Design the visible neck of a classroom robot. It hides a servo and its frame, and carries no load itself.

- Datum: the head's pan axis, and the top of the neck's foot. The foot is 36 wide and reaches from 17 ahead of the axis to 5 behind it.
- The frame is 12.2 wide. It begins 10.85 ahead of the axis and runs out beyond the neck's rear. It is fixed before the neck is fitted, and the neck must come on from the front.
- The head's underside turns 42 above the foot.
- A plug hangs from the head and sweeps round the axis at a radius of 20.2, from 33 above the foot upward, 90° each way.
- The servo's lead leaves forward, 17.6 above the foot. Its plug, 9.8 wide and 4.1 thick with two keys 0.4 high on one side that span 7 of its width, must pass too.
- Weight should be negligible.

Quantity: one a year.

Nothing bears on the neck, so it is routed from light polystyrene foam. It tapers from 30 mm wide at the base to 24 mm at the top and is 40 mm high, 2 mm short of the turning head.

A slot 12.4 mm wide is open at the rear, top and bottom, so the neck slides onto the frame from the front. It is 14.95 mm deep in a 20 mm body. That leaves a front wall of 5 mm, and cheeks of 5.8 mm at the top.

The sweeping plug decides the corners. The front face is 16 mm ahead of the axis, and at the plug's lower end the neck is 25 mm wide. A square corner would reach 20.3 mm and touch the plug. Rounded to 4 mm, it reaches 18.7 mm.

An upright slot of 12 × 5.5 mm through the front wall passes the servo's lead and plug. Between its round ends, a plug 4.1 mm thick has 10.2 mm for its width of 9.8 mm. The keys reach 2.45 mm from the slot's middle, where it still has 9.0 mm for their 7 mm.

The part in CadQuery (millimetres):

```python
"""Neck. Lies on its back: y is up, z toward the nose. The origin is the middle of the rear face's lower edge, on the foot's top and 4 behind the pan axis."""

import cadquery as cq

DECK_T = 5
DECK_Z = 45  # underside of the lower deck
DECK_TOP = DECK_Z + DECK_T
PLAY = 0.1  # a side, for the glue in a housing
LEAD_IN = 0.4
NECK_Y = 12
FOOT_H = 28
NECK_Z = DECK_TOP + FOOT_H
NECK_BASE_W = 30
NECK_TOP_W = 24
NECK_D = 20
NECK_H = 40
NECK_EDGE = 4
NECK_BACK = NECK_Y + NECK_D / 2
LEAD_WAY_W = 5.5
LEAD_SLOT_L = 12  # passes the servo's plug
LEAD_SLOT_Z = 99
PAN_Y = 18
SERVO_L = 22.8
SERVO_W = 12.2
SERVO_EARS = 32.3
SERVO_NOSE = 6.1
SERVO_EAR_TIP = SERVO_NOSE + (SERVO_EARS - SERVO_L) / 2
MOUNT_FRONT = PAN_Y - SERVO_EAR_TIP
SLOT_DEPTH = NECK_BACK - MOUNT_FRONT + PLAY  # leaves the neck a front wall of 5, and cheeks of 5.8 or more


def mount_slot():
    """Runs out at both ends of the neck, which slides onto the servo mount from the front."""
    return (
        cq.Workplane("XY")
        .center(0, NECK_H / 2)
        .rect(SERVO_W + 2 * PLAY, NECK_H + 2)
        .extrude(SLOT_DEPTH)
    )


def neck_outline():
    return cq.Workplane("XY").polyline(
        [(-NECK_BASE_W / 2, 0), (NECK_BASE_W / 2, 0), (NECK_TOP_W / 2, NECK_H), (-NECK_TOP_W / 2, NECK_H)]
    ).close()


neck = (
    neck_outline()
    .extrude(NECK_D)
    .edges("not (|X or |Z)")
    .fillet(NECK_EDGE)
    .cut(mount_slot())
    .edges("|Y")
    .edges("<Z")
    .chamfer(LEAD_IN)
)

lead_slot = (
    cq.Workplane("XY")
    .center(0, LEAD_SLOT_Z - NECK_Z)
    .slot2D(LEAD_SLOT_L, LEAD_WAY_W, 90)
    .extrude(NECK_D)
)

result = neck.cut(lead_slot)
```
